Two steel tubes of different size form one upright chip-extraction pipe on a milling machine's head. We need the piece that joins them.

Datum: the top end of the lower tube, on the common axis.

- Lower tube: 28 mm outside, 25 mm bore, ending at 0. It is clamped to the head.
- Upper tube: 35 mm outside, 32 mm bore, starting 4 mm above the datum. A clip near its top holds it, so the joint must steady its lower end sideways.
- Air and abrasive chips flow upward; nothing in the passage should catch them.
- The joint goes on from above, followed by the upper tube, and must come apart by hand for clearing blockages.
- Beside it, a cylinder of 36 mm diameter stands with its axis 48 mm away; behind it, a flat wall lies 32 mm from the axis.
- Loads are light. We build 150 machines a year, with one joint in each.

Nothing has to hold this joint down: the lower tube carries it and the upper tube stands on it. So it is a plain ring with a socket in each end and no screws.

Each socket is 12 mm deep and 0.3 mm wider than its tube, with a 0.5 mm lead-in, so the tubes slide in and out by hand. A 4 mm web between the sockets fills the gap between the tube ends, which makes the ring 28 mm long.

The web's bore is 25 mm, flush with the lower tube. Above it the passage only widens, to 32 mm, so rising chips meet no ledge.

An outside of 40 mm leaves 2.35 mm of wall round the larger socket, and 10 mm of air to the neighbouring cylinder.

Acetal slides well on steel and cuts cleanly. At 150 a year a mould wouldn't pay, so the ring is turned from bar: outside and upper socket first, then the lower socket in soft jaws.

CAD program (CadQuery, mm):

```python
"""Tube collar. It is caught between the two clamped tubes. z = 0 is its lower end, 12 mm below the top of the lower tube."""

import cadquery as cq

LEAD_IN = 0.5
TUBE_D = 28
TOP_TUBE_D = 35
TUBE_WALL = 1.5
COLLAR_L = 28
COLLAR_D = 40
COLLAR_GRIP = 12
SOCKET_PLAY = 0.3


def socket(d, z, way, depth):
    """A sliding seat for a tube, from its mouth inward."""
    r = (d + SOCKET_PLAY) / 2
    return [(r + LEAD_IN, z), (r, z + way * LEAD_IN), (r, z + way * depth)]


COLLAR_OUTLINE = [(COLLAR_D / 2, 0), (COLLAR_D / 2, COLLAR_L), *socket(TOP_TUBE_D, COLLAR_L, -1, COLLAR_GRIP), (TUBE_D / 2 - TUBE_WALL, COLLAR_L - COLLAR_GRIP),
                  (TUBE_D / 2 - TUBE_WALL, COLLAR_GRIP), *socket(TUBE_D, 0, 1, COLLAR_GRIP)[::-1]]

result = cq.Workplane("XZ").polyline(COLLAR_OUTLINE).close().revolve(360, (0, 0), (0, 1))
```
